Air rises through a duct and should pass between the fins of a heat sink. Behind the fin tips there is a gap of 16.5 mm up to the duct's flat steel rear wall, and air would take that easier way. Close the gap.

- Fins: 109, each 1.1 mm thick, at 3.5 mm pitch and 120 deep. They stand upright, 220 mm high.
- Side limits: two sheet-metal guides, 383 mm apart, reach back to the rear wall at the same height.
- Assembly: your part is fixed to the rear wall first. The sink then comes straight toward it from the front, and its depth may vary a little.

The cabinet's air is at up to 50 °C and warms by about 13 K on its way through. The drive is shaken at 10 to 55 Hz, so nothing may rattle. We need 2,000 pieces a year.

The open gap would measure 383 × 16.5 = 6,300 mm², against 108 × 2.4 × 120 = 31,000 mm² between the fins. A fifth as much area, with no fins to slow the air, would waste a good part of the flow.

A soft strip closes it best. A rigid bar would have to match the gap exactly, or it would either leak or push on thin fins. Foam 25 mm thick is squeezed to 16.5, by a third, so it still touches every fin if the sink sits a little further forward. The squeeze also keeps it from rattling.

The strip is 381 mm long, 1 mm short of the guide at each end, so it goes in without buckling. It is 22 mm high, one tenth of the fins' height, since a single barrier across the gap is enough.

It is a plain block, cut to length from self-adhesive strip. That needs no tool, and the adhesive holds it on the wall until the sink arrives.

The part in FreeCAD (millimetres):

```python
"""Duct baffle."""

import FreeCAD as App
import Part
from FreeCAD import Vector


def row(count, pitch, middle=0):
    return [middle + (k - (count - 1) / 2) * pitch for k in range(count)]


FIN_COUNT = 109
FIN_PITCH = 3.5
FIN_X = row(FIN_COUNT, FIN_PITCH)
GUIDE_X = FIN_X[-1] + 2.5
BAFFLE = (2 * GUIDE_X - 2, 22, 25)  # the fins squeeze it by a third

baffle = Part.makeBox(*BAFFLE, Vector(-BAFFLE[0] / 2, -BAFFLE[1] / 2, 0))

result = baffle
Part.show(result)
```
